Inside the bowl of a lute, 16 glued seams run lengthwise between thin mahogany staves. Each seam is only 2.2 mm deep and needs a backing, so that it does not open when the wood dries. Please design that backing.

The staves' inside faces are flat across and meet at 10.6 degrees. Lengthwise, measured from the tail, the seam first runs straight out to 65 mm from the bowl's axis, then follows arcs of about 102 mm radius (65 degrees), 232 mm (25 degrees) and 427 mm. The tail block reaches out to 50 mm from the bowl's axis, and the neck block begins 445 mm from the tail. The staves are 33 mm wide at the belly and narrow toward both ends. The backing carries no string load directly, must add next to no mass, and goes in by hand through the open bowl. Yearly need: 2,400.

A backing that has to follow three curves by hand should be limp when it is wet with glue. I take heavy kraft paper, 0.3 mm thick, cut flat from sheet. Wood strip would need bending to the same curves.

It is 8 mm wide, which gives each stave 4 mm of glue face. Across such a narrow strip the 10.6 degree corner is only about 0.4 mm deep, so the paper lies over it without a crease.

The strip is about 480 mm long. It starts 10 degrees into the first arc, well clear of the tail block, and ends some 22 mm before the neck block. So it never has to be tucked under a block, and its length needs no fitting.

The part in OpenSCAD (millimetres):

```openscad
// Seam strip.

$fn = 720;

BODY_L = 490;
HEEL_R = 29;
BOWL_ARCS = [[105, 65], [235, 25], [430, 47]];  // radius and angle, from the tail on
RIBS = 17;
RIB_T = 3;
RIB_ANGLE = 180 / RIBS;
STRIP_W = 8;  // paper over each seam
STRIP_T = 0.3;
STRIP_ARCS = [55, 25, 38];

// The ends of tangent arcs (radius, angle), set off to their left by inset.
function chain(start, heading, steps, inset = 0) =
    arc_ends(start + inset * [-sin(heading), cos(heading)], heading, steps, inset);

function arc_ends(p, way, steps, inset, i = 0) =
    i == len(steps) ? [p] :
    let (
        turned = way + steps[i][1],
        next = p + (steps[i][0] - inset) * [sin(turned) - sin(way), cos(way) - cos(turned)]
    )
    concat([p], arc_ends(next, turned, steps, inset, i + 1));

// Points along arcs through the ends, each tangent to the one before.
function tangent_arcs(ends, heading, i = 0) =
    i == len(ends) - 1 ? [ends[i]] :
    let (
        chord = ends[i + 1] - ends[i],
        turn = 2 * (atan2(chord[1], chord[0]) - heading),
        radius = norm(chord) / (2 * sin(turn / 2)),
        n = ceil(turn * $fn / 360)
    )
    concat(
        [for (k = [0 : n - 1])
            let (way = heading + turn * k / n)
            ends[i] + radius * [sin(way) - sin(heading), cos(heading) - cos(way)]],
        tangent_arcs(ends, heading + turn, i + 1)
    );

BELLY = chain([0, 0], 0, BOWL_ARCS);
BELLY_END = BOWL_ARCS[0][1] + BOWL_ARCS[1][1] + BOWL_ARCS[2][1];
SHOULDER = (BODY_L - BELLY[3][1]) / sin(BELLY_END);
TAIL_FLAT = HEEL_R - BELLY[3][0] - SHOULDER * cos(BELLY_END);

// The strip's edges lie on the two ribs, so that its line is a little fuller than theirs.
function strip_line(inset = 0) =
    let (
        half = RIB_ANGLE / 2,
        skip = BOWL_ARCS[0][1] - STRIP_ARCS[0],
        skipped = chain([TAIL_FLAT, 0], 0, [[BOWL_ARCS[0][0], skip]]),
        steps = [for (i = [0 : 2]) [BOWL_ARCS[i][0], STRIP_ARCS[i]]],
        ribs = chain(skipped[1], skip, steps, RIB_T + inset),
        ends = [for (p = ribs) [(p[0] - STRIP_W / 2 * sin(half)) / cos(half), p[1]]]
    )
    tangent_arcs(ends, skip);

module band(a, b) {
    polygon(concat(a, [for (i = [len(b) - 1 : -1 : 0]) b[i]]));
}

linear_extrude(height = STRIP_W, center = true)
    band(strip_line(), strip_line(STRIP_T));
```
